A joint drive has to be fixed inside the round base of a robot arm, with nothing standing outside the base.

- Drive case: 66 mm body in front of a 78 mm flange. The flange's front face has twelve M3 threads, 7 mm deep, on a 72.5 mm circle, the first at 15 deg, and a 3 mm dowel on that circle at 7.5 deg, 3.5 mm proud.
- Base: 82 mm H7 bore in a 4 mm wall, with a shoulder level with the flange's front face. The drive slides in from the open end.
- The wall can take countersunk M3 screws from outside. A 3.1 mm groove in the bore sets the drive's angle. It lies at 97.5 deg, counted as on the drive, is 2.15 mm deep, and runs from the open end to 3 mm short of the shoulder.
- Load: 82 N m of twist in the motor's peaks and up to 110 N m when the brake slips, about 55 N m of tilt.
- Room: 14 mm in front of the flange.
- The drive comes out for service. 200 a year.

The space between the 66 mm case and the 82 mm bore is 8 mm wide, so the fixing becomes a ring that fills it, 10 mm long. It is turned from 7075, which holds small threads well.

Twelve axial 3.4 mm holes take M3 x 16 screws into the drive's flange, with 6 mm of thread. Twelve radial M3 threads lie halfway between them, so the two sets never meet. Screws from outside pull the base's wall on to the ring, and friction carries the load. At 2.3 kN each and a friction of 0.2, for dry aluminium on aluminium, that is up to 12 x 2,300 x 0.2 x 0.041 = 226 N m. The brake's 110 N m takes 110 / (12 x 0.041) = 224 N at each screw. The tilt takes up to 2 x 55 / (12 x 0.041) = 224 N more, at right angles to it. Together that is 316 N of the 460 N that one screw gives.

Drawing the wall down across a gap uses up some of that force. I therefore turn the ring to 81.98 mm, only 0.02 mm under the bore. What a loose pair still holds is to be tested.

A hole fits over the drive's dowel. A radial key pin, standing 1.2 mm out, runs in the base's groove, so the drive goes in one way only.

CAD program (build123d, mm):

```python
"""Mount ring for the drive of size 20. Takes the radial screws.

Z runs from the drive's output face to its rear; the flange's front face, on which the ring sits, is at z = 23.
"""

import math
from dataclasses import dataclass
from build123d import *

ROW_PITCH = 20
RING_FIT = 0.02  # of the ring in the base's bore: so close that the radial screws draw the wall down on it, and the row holds by friction
PRESS = 0.01
SHOULDER_RING = 10
BEARING_WIDE = 5
SPRING_LONG = 1.5
END_TURNS = 2.5
BOARD_AT = 16.5
BOARD_THICK = 1.6
DOWEL = 3
KEY_LONG = 6
KEY_PROUD = 1.2
KEY_WAY = 3.1
DRAFT = 1
CLEAR = {2: 2.4, 2.5: 2.9, 3: 3.4, 4: 4.5, 6: 6.6, 8: 9, 10: 11}


@dataclass(frozen=True)
class Module:
    """One size of joint module, and the shells that go round it."""

    size: int  # of the strain wave gear
    flange: int
    gear: int  # the gear's length
    seat: int  # its flange's front face
    cup: float
    boss: int
    out_pcd: int
    out_screw: int
    out_screws: int
    floor: int  # what the output screws clamp
    screws: int  # in the mount ring, and in each radial row
    stator: int
    rotor: int
    stack: int
    offset: int
    paddle: float
    cap_screws: int
    rated: float
    peak: int
    speed: int
    brake: float
    brake_d: int

    body = property(lambda m: m.flange - 12)
    pcd = property(lambda m: m.flange - 5.5)
    ring = property(lambda m: m.flange + 4)
    barrel = property(lambda m: m.flange + 11)
    tube = property(lambda m: m.flange + 12)
    room = property(lambda m: m.flange + 0.6)  # the bore that lets the flange in
    window = property(lambda m: m.flange - 3)
    post_pcd = property(lambda m: m.window - 13)
    cap_pcd = property(lambda m: m.flange + 4.2)
    race_to = property(lambda m: m.seat - 9)  # where the output bearing ends
    gear_pilot = property(lambda m: m.body - 8)
    row = property(lambda m: m.seat - SHOULDER_RING / 2)
    seam = property(lambda m: m.row - ROW_PITCH / 2)
    hub_row = property(lambda m: m.row - ROW_PITCH)
    stack_from = property(lambda m: m.gear + 6)
    stack_to = property(lambda m: m.stack_from + m.stack)
    rear_bearing = property(lambda m: m.stack_to + 1)  # it lies within the stator's end turns
    notch = property(lambda m: m.stack_to - 0.5)  # floor of the way out for the motor's leads
    web = property(lambda m: m.stack_to + END_TURNS + 0.5)  # inner face of the housing's rear wall
    back = property(lambda m: m.rear_bearing + BEARING_WIDE + SPRING_LONG)
    board = property(lambda m: m.back + BOARD_AT)
    top = property(lambda m: m.board + BOARD_THICK)
    rim = property(lambda m: m.board + 4)


LARGE = Module(20, 78, 36, 23, 51, 52, 42, 4, 12, 9, 12, 62, 40, 13, 30, 52, 8, 48, 82, 150, 1.1, 60)


def polar(radius, angle):
    return radius * math.cos(math.radians(angle)), radius * math.sin(math.radians(angle))


def circle(pcd, count, start=0):
    """The (x, y) of evenly spaced holes."""
    return [polar(pcd / 2, start + 360 * k / count) for k in range(count)]


def lean(length, angle=DRAFT):
    return abs(length) * math.tan(math.radians(angle))


def corners(points):
    """An outline of (r, z) corners as (point, radius of the arc that leads to it). A third number rounds its corner, or, if negative, chamfers it."""
    out = []
    for k, (r, z, *size) in enumerate(points):
        here = Vector(r, z)
        if not size:
            out.append(((r, z), 0))
            continue
        before, after = ((Vector(*points[j % len(points)][:2]) - here).normalized() for j in (k - 1, k + 1))
        back = -size[0] if size[0] < 0 else size[0] / math.tan(math.radians(before.get_angle(after)) / 2)
        turn = max(size[0], 0) * math.copysign(1, after.cross(before).Z)
        out += [(tuple(here + before * back)[:2], 0), (tuple(here + after * back)[:2], turn)]
    return out


def half_section(points):
    """The face in the XZ plane that a turned piece is revolved from."""
    edges, path = [], corners(points)
    for (a, _), (b, radius) in zip(path[-1:] + path, path):
        a, b = Vector(a[0], 0, a[1]), Vector(b[0], 0, b[1])
        if radius:
            sag = abs(radius) - math.sqrt(radius**2 - (b - a).length ** 2 / 4)
            edges.append(Edge.make_three_point_arc(a, (a + b) / 2 + Vector((b - a).Z, 0, (a - b).X).normalized() * math.copysign(sag, radius), b))
        else:
            edges.append(Edge.make_line(a, b))
    return Face(Wire(edges))


def turned(points):
    """A solid of revolution about Z."""
    return Solid.revolve(half_section(points), 360, Axis.Z)


CUT = Mode.SUBTRACT


def hole(d, depth, above=1):
    return turned([(0, above), (0, -depth), (d / 2, -depth), (d / 2, above)])


def reamed(d, depth):
    """A blind pin hole, with the drill 1.5 deeper."""
    core, floor = round(d - 0.2, 1) / 2, -depth - 1.5
    return turned([(0, 1), (0, floor - lean(core, 20)), (core, floor), (core, -depth), (d / 2, -depth), (d / 2, 1)])


def row(m, radius, z):
    """The places of a row of radial screws, looking outward."""
    return [Rot(0, 0, 360 * k / m.screws) * Pos(radius, 0, z) * Rot(0, 90, 0) for k in range(m.screws)]


def key_angle(m):
    """A key pin stands in its row of screws, a quarter of their pitch from one."""
    return 90 + 90 / m.screws


def key_place(m, z):
    return Rot(0, 0, key_angle(m)) * Pos(m.ring / 2, 0, z) * Rot(0, 90, 0)


def mount_holes(m):
    return circle(m.pcd, m.screws, 180 / m.screws)


def flange_dowel(m):
    return [polar(m.pcd / 2, 90 / m.screws)]


LEAD_IN = 0.4


def mount_ring_outline(m):
    r, front = (m.ring - RING_FIT) / 2, m.seat - SHOULDER_RING
    return [(m.body / 2, front, -0.3), (r, front, -0.3), (r, m.seat, -LEAD_IN), (m.body / 2, m.seat, -LEAD_IN)]


m = LARGE

with BuildPart() as ring:
    revolve(half_section(mount_ring_outline(m)), Axis.Z)
    with Locations(mount_holes(m)):
        Hole(CLEAR[3] / 2)
    with Locations(row(m, m.ring / 2, m.row)):
        add(hole(3, (m.ring - m.body) / 2 + 1), mode=CUT)
    with Locations(flange_dowel(m)):
        Hole(KEY_WAY / 2)
    with Locations(key_place(m, m.row)):
        add(reamed(DOWEL - PRESS, KEY_LONG - KEY_PROUD), mode=CUT)

result = ring.part
```
